A seal is missing between the filler cap and the neck of a 10 litre spray tank. Inside, the cap has a flat floor 81.4 mm across, with a breather valve in the middle that must stay free. The neck has a 64 mm bore. Its mouth carries a raised bead, 1 mm high, from 64 to 66 mm diameter, and the rest of its face lies 1 mm lower.

The cap is M85 x 3 and is closed by gloved hands many times a day, at a slant, with the aircraft tilting and shaking in flight. The seal must not fall out when the cap is off. It meets water-based pesticides and sun, no oils. We need 400 a year and spares.

Gloved hands give little force on a thread this large, so the rubber must be soft and thick: EPDM of 40 Shore A, 5 mm. It stands up to water-based mixes and sun; oil-based carriers would swell it. The cap is turned until the bead sinks in about 0.5 mm. The lower part of the neck's face then still stands clear, and all the force goes into the bead.

The ring is 82 mm outside, 0.6 mm more than the cap's floor, and that grip keeps it in the open cap. Its 58 mm hole reaches 3 mm inside the neck's bore all round, so the bead always meets rubber even if the ring sits off centre. The breather in the middle stays free.

A flat ring needs no rubber mould. It is cut from sheet with a steel-rule die, which also makes spares easy.

The model, in FreeCAD:

```python
"""Filler gasket."""

import math
import FreeCAD as App
import Part
from FreeCAD import Vector

CORE_DRAFT = 1
FILLER_D = 85
FILLER_BORE = 64
NECK_P = 3
RUN_OUT = 4.5
CAP_WALL = 3
CAP_H = 20.5
GASKET_T = 5
GASKET_GRIP = 0.6
GASKET_LAP = 3


def tan(degrees):
    return math.tan(math.radians(degrees))


CAP_DEEP = CAP_H - CAP_WALL


def cap_bore(d, threaded=True):
    """From the cap's floor to its rim."""
    core = lambda z: (d / 2 - 0.6 * NECK_P + (CAP_DEEP - z) * tan(CORE_DRAFT), z)
    end = CAP_DEEP - RUN_OUT
    return [core(CAP_DEEP), core(end), (d / 2, end), (d / 2, 0)] if threaded else [core(CAP_DEEP), core(0)]


def gasket_d(d):
    """A little larger than the cap's floor, so that it stays in."""
    return 2 * cap_bore(d)[0][0] + GASKET_GRIP


d = FILLER_D
bore = FILLER_BORE

gasket = Part.makeCylinder(gasket_d(d) / 2, GASKET_T, Vector(0, 0, -GASKET_T))
hole = Part.makeCylinder(bore / 2 - GASKET_LAP, GASKET_T + 2, Vector(0, 0, -GASKET_T - 1))

result = gasket.cut(hole)
Part.show(result)
```
